A welded sheet column must plug into the pan housing of a camera head. This end piece makes the connection. Heights are from the column's underside, y from its middle.

- Column end: 146 mm wide and 78 mm high outside, 2.5 mm skins, to be welded on.
- Housing socket: 130 mm wide, from 25 to 71 mm high, 44 mm deep, with 8 mm corners. Four M5 screws come up through its lower wall, 35 mm behind the mouth, at y = ±16 and ±46.
- A small bracket is held under the housing by two M3 screws at y = ±45, 15 mm high.
- About 180 N m of bending at 3 g, without play.
- Several cable looms pass from column to housing.
- Used outdoors. Make 25 a year.

Welding heat pulls a sheet box out of line, and the socket allows no error. So the tongue is left oversize on the collar and milled to its final size on the welded column. It ends 0.1 mm under the socket in width and height, and 42 mm long.

The collar is milled from one 6061 block. A 5 mm spigot centres the skins and backs the weld, and a 7 mm flange continues the column's outline.

The cables need the middle, so the tongue is hollow. Its floor is 9 mm thick only at the four screws, which gives M5 its thread, and 4 mm between them. The upper wall is about 4 mm.

The M3 threads for the bracket go through the flange beneath the tongue, where 4 mm of wall remains.

CAD program (OpenSCAD, mm):

```openscad
// Pan collar. z = 0 lies 20 mm above the column's underside; x runs along the tongue, with the socket's mouth at x = -130.

$fn = 96;
eps = 0.01;

SPIGOT_FIT = 0.1;  // comes off the tongues and the large spigots
PAN_Z = 377;
HOUSING_TAIL = 130;
// the tongue plugs into the housing's socket
TONGUE_W = 130;
TONGUE_Z = [5, 51];
TONGUE_TIP = -88;
TONGUE_R = 8;
TONGUE_CHAMFER = 1;
TONGUE_SCREWS = [for (y = [-46, -16, 16, 46]) [-95, y]];
COLUMN_W = 146;
SKIN = 2.5;
COLUMN_TOP = 435;
COLUMN_UNDER = 357;
COLUMN_END = -137;
COLUMN_EDGE_R = 2;
COLLAR_SPIGOT = 5;
FLANGE_FILLET = 1.5;
GUSSET_SCREWS = [[-45, -5], [45, -5]];

low = COLUMN_UNDER - PAN_Z;
high = COLUMN_TOP - PAN_Z;
inside = COLUMN_W / 2 - SKIN - 0.1;


// Hulls a child set at the four corners of a rectangle, r in from its sides.
module corners(x0, x1, y0, y1, r) {
    hull()
        for (x = [x0 + r, x1 - r], y = [y0 + r, y1 - r])
            translate([x, y]) children();
}

module box2(x0, x1, y0, y1, r) {
    corners(x0, x1, y0, y1, r) circle(r);
}

// Turns (x, y, z) into (y, z, x), starting at a given x.
module along_x(start) {
    translate([start, 0, 0]) rotate([90, 0, 90]) children();
}

// Extrudes a sketch of (y, z) along x.
module prism(from, to) {
    along_x(from) linear_extrude(to - from) children();
}

module tongue() {
    start = -HOUSING_TAIL - 1;  // rooted in the flange
    length = TONGUE_TIP - start;
    half = (TONGUE_W - SPIGOT_FIT) / 2;
    along_x(start)
        corners(-half, half, TONGUE_Z[0], TONGUE_Z[1] - SPIGOT_FIT, TONGUE_R) {
            union() {
                cylinder(r = TONGUE_R, h = length - TONGUE_CHAMFER);
                translate([0, 0, length - TONGUE_CHAMFER])
                    cylinder(r1 = TONGUE_R, r2 = TONGUE_R - TONGUE_CHAMFER, h = TONGUE_CHAMFER);
            }
        }
}

module flange() {
    thick = -HOUSING_TAIL - COLUMN_END;
    r = FLANGE_FILLET;
    along_x(COLUMN_END)
        corners(-COLUMN_W / 2, COLUMN_W / 2, low, high, COLUMN_EDGE_R)
            rotate_extrude()
                polygon(concat(
                    [[0, 0], [COLUMN_EDGE_R, 0]],
                    [for (i = [0:24]) let (a = i * 90 / 24)
                        [COLUMN_EDGE_R - r + r * cos(a), thick - r + r * sin(a)]],
                    [[0, thick]]
                ));
}

// An end of the column, in its housing's coordinates: tongue, flange and the spigot that the skins are welded over. The tongue is finished after welding.
module collar() {
    root = COLUMN_END;
    difference() {
        union() {
            tongue();
            flange();
            prism(root - COLLAR_SPIGOT, root + 1)
                box2(-inside, inside, low + SKIN + 0.1, high - SKIN - 0.1, 1);
        }
        prism(root - COLLAR_SPIGOT - eps, -HOUSING_TAIL - 4)
            box2(-inside + 3, inside - 3, low + SKIN + 3, high - SKIN - 3, 6.5);
        prism(root, TONGUE_TIP + eps)
            box2(4 - TONGUE_W / 2, TONGUE_W / 2 - 4, TONGUE_Z[0] + 9, TONGUE_Z[1] - 4, 6.5);
        // the floor is thick only at its screws
        for (i = [0:len(TONGUE_SCREWS) - 2])
            prism(root, TONGUE_TIP + eps)
                box2(TONGUE_SCREWS[i][1] + 5.5, TONGUE_SCREWS[i + 1][1] - 5.5,
                     TONGUE_Z[0] + 4, TONGUE_Z[1] - 4, 6.5);
        for (p = TONGUE_SCREWS)
            translate([p[0], p[1], TONGUE_Z[0] - eps])
                cylinder(d = 5, h = 9 + 2 * eps);
    }
}

difference() {
    collar();
    for (p = GUSSET_SCREWS)
        along_x(COLUMN_END)
            translate(p) cylinder(d = 3, h = -HOUSING_TAIL - COLUMN_END + eps);
}
```
